A drop-out fuse hangs in a hinge by its trunnion. This part takes the current from the trunnion to the lower cable connector. The datum is the trunnion's axis; x runs outward, z up, y along the axis.

- It is clamped under the hinge's flat face at z = 27, by a 5/16 inch bolt at x = −61. Steel supports the part from below, out to x = −50.
- The trunnion has two hubs, 20 mm in diameter, from y = 10 to 20 on either side (partly flattened beyond 17). Press on each with at least 4 N. They turn by up to 143°.
- The hinge's cheeks are 42 mm apart inside.
- A lifting eye 8 mm thick sweeps through the middle, out to 46.5 mm from the axis.
- The connector clamps this part against the back of a steel terminal, which leans outward by 8° on its way down. A 3/8 inch carriage bolt crosses at x = −78, z = 1, and a 5 mm square peg sits 17 mm below it.
- 20 A continuous, outdoors, 30 years.
- 20,000 a year.

The part has to be spring and conductor at once, so it is stamped from 1.21 mm phosphor bronze. The connector sits straight on its tail, and no steel lies in the current's path.

From the clamp, two fingers slope down at 52° and touch the hubs on the insulator's side. Each is 5.5 mm wide and meets its hub 42 mm from the bend. They are formed 4° flatter, so a hub pushes each one back by 2.9 mm. The strip can flex from the edge of its steel support, 57.7 mm from the hub along the metal. At 1.4 N/mm or more (3 × 110,000 × 0.81 / 57.7³) that gives at least 4 N. Together they have 13 mm² of section, or 1.5 A/mm² at 20 A.

Across the fingers it measures 40 mm, 1 mm clear of each cheek. A 10 mm slot through the bend, opening into the gap between the fingers, lets the 8 mm lifting eye swing through.

The tail bends down round the terminal. It has a 10.3 mm square hole for the carriage bolt and a 5.7 mm one for the peg.

The part in FreeCAD (millimetres):

```python
"""Lower contact. Two fingers press on the trunnion's hubs"""

import FreeCAD as App
import Part
from FreeCAD import Vector
from math import atan2, cos, degrees, radians, sin, tan

BOLT_HOLE = 8.7
SQUARE_HOLE = 10.3
BOLT_X = 57
PLATE_T = 4.76
PEG_Y = 17
PIVOT_X = 118
HUB_R = 10
TRUNNION_HALF = 20
HEAD_BOTTOM = 27
HINGE_BOLT_X = BOLT_X - PIVOT_X
BLADE_T = 1.21
BLADE_FALL = 52
BLADE_W = 5.5
BLADE_Z = HEAD_BOTTOM - BLADE_T / 2
LUG_Z = BLADE_Z - (BLADE_T + PLATE_T) / 2
LUG_X = -79
LUG_SLANT = 8
LUG_W = 26
LUG = App.Placement(Vector(LUG_X, 0, LUG_Z), App.Rotation(Vector(0, 1, 0), -LUG_SLANT))
LUG_HOLES, PEG_HOLE = (-22, -22 - PEG_Y), 5.7
BLADE_TAIL = LUG.multVec(Vector(-(PLATE_T + BLADE_T) / 2, 0, -46))
BLADE_KNEE = -(HUB_R + BLADE_T / 2 + BLADE_Z * cos(radians(BLADE_FALL))) / sin(radians(BLADE_FALL))
BLADE_PATH = [(BLADE_TAIL.x, BLADE_TAIL.z), (BLADE_TAIL.x - (BLADE_Z - BLADE_TAIL.z) * tan(radians(LUG_SLANT)), BLADE_Z, 5 + PLATE_T),
              (BLADE_KNEE, BLADE_Z, 4), (BLADE_KNEE + 47 * cos(radians(BLADE_FALL)), BLADE_Z - 47 * sin(radians(BLADE_FALL)))]


def outline(corners):
    """A face in xy. A corner (x, y, radius) is rounded."""
    points = [Vector(c[0], c[1], 0) for c in corners]
    bends = []
    for corner, before, p, after in zip(corners, points[-1:] + points, points, points[1:] + points[:1]):
        if len(corner) == 2:
            bends.append([p])
            continue
        radius = corner[2]
        a, b = (before - p).normalize(), (after - p).normalize()
        half = a.getAngle(b) / 2
        reach = radius / tan(half)
        middle = p + (a + b).normalize() * (radius / sin(half) - radius)
        bends.append([p + a * reach, middle, p + b * reach])
    edges = []
    for last, bend in zip(bends[-1:] + bends, bends):
        edges.append(Part.LineSegment(last[-1], bend[0]).toShape())
        if len(bend) == 3:
            edges.append(Part.Arc(*bend).toShape())
    return Part.Face(Part.Wire(edges))


def box_outline(x0, x1, y0, y1, radius):
    return outline([(x0, y0, radius), (x1, y0, radius), (x1, y1, radius), (x0, y1, radius)])


def raised(face, start, end):
    """A face in xy extruded from z = start to end."""
    return face.translated(Vector(0, 0, start)).extrude(Vector(0, 0, end - start))


def leg(path, k):
    """The mid-plane of a strap's k-th straight, from its first corner along x."""
    (x0, z0), (x1, z1) = path[k][:2], path[k + 1][:2]
    return App.Placement(Vector(x0, 0, z0), App.Rotation(Vector(0, 1, 0), -degrees(atan2(z1 - z0, x1 - x0))))


def strap(path, thick, width):
    """A strip bent along its path."""
    normals = [leg(path, k).Rotation.multVec(Vector(0, 0, 1)) for k in range(len(path) - 1)]
    left, right = [], []
    for (x, z, *radius), a, b in zip(path, normals[:1] + normals, normals + normals[-1:]):
        mitre = (a + b) * (thick / 2 / (1 + a.dot(b)))
        turns_left = a.cross(b).y < 0
        left.append((x + mitre.x, z + mitre.z, *[r + thick * (not turns_left) for r in radius]))
        right.append((x - mitre.x, z - mitre.z, *[r + thick * turns_left for r in radius]))
    upright = App.Placement(Vector(0, 0, 0), App.Rotation(Vector(1, 0, 0), 90))
    return raised(outline(right + left[::-1]), -width / 2, width / 2).transformed(upright.toMatrix())


def pierce(body, plane, face, reach=6):
    return body.cut(raised(face, -reach, reach).transformed(plane.toMatrix()))


def square(x, y, size):
    return box_outline(x - size / 2, x + size / 2, y - size / 2, y + size / 2, 0.8)


fingers, gap = leg(BLADE_PATH, 2), TRUNNION_HALF - BLADE_W
plate = raised(outline([(3, -LUG_W / 2), (9, -TRUNNION_HALF), (47, -TRUNNION_HALF), (47, TRUNNION_HALF), (9, TRUNNION_HALF), (3, LUG_W / 2)]), -BLADE_T / 2, BLADE_T / 2)
part = strap(BLADE_PATH, BLADE_T, LUG_W).fuse(plate.transformed(fingers.toMatrix())).removeSplitter()
part = pierce(part, fingers, outline([(4, -5), (11, -gap, 2), (50, -gap), (50, gap), (11, gap, 2), (4, 5)]), 1)
top = App.Placement(Vector(0, 0, BLADE_Z), App.Rotation())
part = pierce(part, top, box_outline(BLADE_KNEE - 7, BLADE_KNEE + 10, -5, 5, 3), 10)  # lets the lifting eye pass
for z, size in zip(LUG_HOLES, (SQUARE_HOLE, PEG_HOLE)):
    across = App.Placement(Vector(0, 0, z), App.Rotation(Vector(0, 1, 0), 90))
    part = pierce(part, LUG * across, square(0, 0, size))
part = part.cut(Part.makeCylinder(BOLT_HOLE / 2, 2, Vector(HINGE_BOLT_X, 0, BLADE_Z - 1)))

result = part.removeSplitter()
Part.show(result)
```
